The panel that covers one channel of a cable duct. It hangs on pins at its four corners and may turn on either edge, between racks 203.2 mm apart. The height between the strike plates is 2,013.4 mm; bushes stand 3 mm out of each end of the door, and 2 mm of end play is wanted.

From the panel's centre: two handles sit at ±73 mm, at mid-height, each held by four 2.9 mm screws on a 17 × 14 pattern. Their sliders, 21.2 mm wide, reach through the face from 17 to 58.3 mm above and below the middle. Latch rods run 8.7 mm behind the face, 87 mm out. A 2 mm cap closes each end, and a trim strip 45 mm wide lies below the face. Fingers begin 27 mm behind it.

It's lifted off by hand: sheet under 6 kg. 3,000 a year; our brake stops at 1,250 mm.

Sheet steel suits us and the weight: 1.2 mm DC01 comes to about 4.4 kg. The height is 2,013.4 less two 3 mm collars and 2 mm of play, so 2,005.4. At 197 wide there is 3.1 mm free on each side.

That length won't go in the brake, and a panel in two lengths would show a seam. A laser-cut blank is therefore formed in one stroke of a press tool, then trimmed and pierced, and powder coated. All bends share an inside radius of 2.4 mm.

The edges turn back 16 mm, which covers the rods and stays clear of the fingers. The middle is sunk 13 mm with 45 degree sides. That stiffens a long thin panel, and its 48 mm floor takes the trim strip. At the ends the sunk part is cut back to let the caps in.

Four windows, 23 × 44 mm, clear the sliders through their travel.

The model, in CadQuery:

```python
"""Door. Pan along z with a sunk middle; its face is at y = 0."""

import math

import cadquery as cq

T, R = 1.5, 1.5  # 16-gauge frame sheet, inside bend radius
BEND = R + T
DOOR_W = 197
DOOR_H = 2005.4
DOOR_D = 16
CAP_T = 2
DOOR_T, DOOR_R = 1.2, 2.4  # 18-gauge sheet, inside radius of the press tool
RECESS_W, RECESS_D = 48, 13  # its floor; the sides slope at 45 degrees
HANDLE_X = 73
PLAY = 0.3
SCREW_HOLE = 3.3
SCREW_PITCH = (17, 14)
WINDOW_W, WINDOW_FROM, WINDOW_TO = 23, 15.5, 59.5  # in the door, under the handle
DOOR_SECTION = [(-DOOR_W / 2, DOOR_D), (-DOOR_W / 2, 0), (-RECESS_W / 2 - RECESS_D, 0), (-RECESS_W / 2, RECESS_D)]
DOOR_SECTION += [(-x, y) for x, y in reversed(DOOR_SECTION)]

# The back of the sheet, point for point
MITRE = DOOR_T * math.tan(math.radians(22.5))
DOOR_BACK = [
    (-DOOR_W / 2 + DOOR_T, DOOR_D),
    (-DOOR_W / 2 + DOOR_T, DOOR_T),
    (-RECESS_W / 2 - RECESS_D - MITRE, DOOR_T),
    (-RECESS_W / 2 - MITRE, RECESS_D + DOOR_T),
]
DOOR_BACK += [(-x, y) for x, y in reversed(DOOR_BACK)]

door = cq.Workplane("XY").polyline(DOOR_SECTION + DOOR_BACK[::-1]).close().extrude(DOOR_H / 2, both=True)

# The sheet bends the other way at the floor of the recess
for i in range(1, 7):
    inner, outer = (DOOR_SECTION[i], DOOR_BACK[i]) if i in (3, 4) else (DOOR_BACK[i], DOOR_SECTION[i])
    door = door.edges(cq.selectors.NearestToPointSelector((*inner, 0))).fillet(DOOR_R)
    door = door.edges(cq.selectors.NearestToPointSelector((*outer, 0))).fillet(DOOR_R + DOOR_T)

# the caps close the sunk middle here
ends = [(0, -DOOR_H / 2), (0, DOOR_H / 2)]
for width, height in [
    (RECESS_W + 2 * (RECESS_D + DOOR_R), 2 * CAP_T),
    (RECESS_W + 2 * BEND, 2 * (BEND + PLAY)),
]:
    door = door.cut(cq.Workplane("XZ").pushPoints(ends).rect(width, height).extrude(-DOOR_D))

windows = (
    cq.Workplane("XZ")
    .rarray(2 * HANDLE_X, WINDOW_FROM + WINDOW_TO, 2, 2)
    .rect(WINDOW_W, WINDOW_TO - WINDOW_FROM)
    .extrude(-DOOR_D)
    .edges("|Y")
    .fillet(1)
)
screw_holes = (
    cq.Workplane("XZ")
    .pushPoints(
        [
            (x + dx * SCREW_PITCH[0] / 2, dz * SCREW_PITCH[1] / 2)
            for x in (-HANDLE_X, HANDLE_X)
            for dx in (-1, 1)
            for dz in (-1, 1)
        ]
    )
    .circle(SCREW_HOLE / 2)
    .extrude(-DOOR_D)
)

result = door.cut(windows).cut(screw_holes)
```
